Two bayonet cable sockets, MIL-DTL-26482 shell size 12, sit on the end plate of a motor unit. Each needs a piece between its flange and the plate: 400 a year for 200 units.

The socket's flange is 26.2 mm square and 1.6 mm thick, with four screw holes on a 20.6 mm square. Its rear, with the solder cups, is 17 mm across and reaches 7 mm behind the flange. The end plate is 5.5 mm thick and has an 18 mm hole for the wires and their plugs, with four M2.5 threads round it. The screws are M2.5 x 14. They must not come out behind the plate, because two of them would meet a rim there.

Behind the plate lies a wire room only 12.5 mm deep, and the socket must not take any of it. A collar of 65 mm diameter turns beside the sockets, whose centres are 52 mm from its axis. Surroundings: clean-room air, with a chance of dripping water.

Set straight on the plate, the socket's rear would stand 7 − 5.5 = 1.5 mm into the wire room, with its wires still to bend behind it. The pad lifts it by 8 mm. The rear now ends 1 mm above the plate, and the wires have 6.5 mm to leave the solder cups before they reach the room.

The same 8 mm suits the screws. They pass 9.6 mm of flange and pad and hold in 4.4 mm of thread. With a pad under 6.9 mm they would come out behind the plate.

The outline repeats the flange, 26.2 mm square with 2.5 mm corners, so nothing projects, and the collar is 6.4 mm away. The bore is 18 mm like the plate's: it clears the socket's rear by 0.5 mm all round and lets the wires' plugs through. The screw holes are 2.9 mm.

It is a small block with plain holes, milled from 304, which needs no paint against drips.

The part in build123d (millimetres):

```python
"""Socket pad."""

from build123d import *

M2_5 = (2.5, 0.45)
M3 = (3, 0.5)
M4 = (4, 0.7)
M5 = (5, 0.8)
CLEAR = {M2_5: 2.9, M3: 3.4, M4: 4.5, M5: 5.5}  # clearance holes, ISO 273
PAD_W, PAD_T, PAD_CORNER, PAD_BORE = 26.2, 8, 2.5, 18
SOCKET_PITCH = 20.6
SOCKET_SCREWS = [(x * SOCKET_PITCH / 2, y * SOCKET_PITCH / 2) for x in (-1, 1) for y in (-1, 1)]

with BuildPart() as pad:
    with BuildSketch():
        RectangleRounded(PAD_W, PAD_W, PAD_CORNER)
    extrude(amount=PAD_T)
    Hole(PAD_BORE / 2)
    with Locations(*SOCKET_SCREWS):
        Hole(CLEAR[M2_5] / 2)

result = pad.part
```
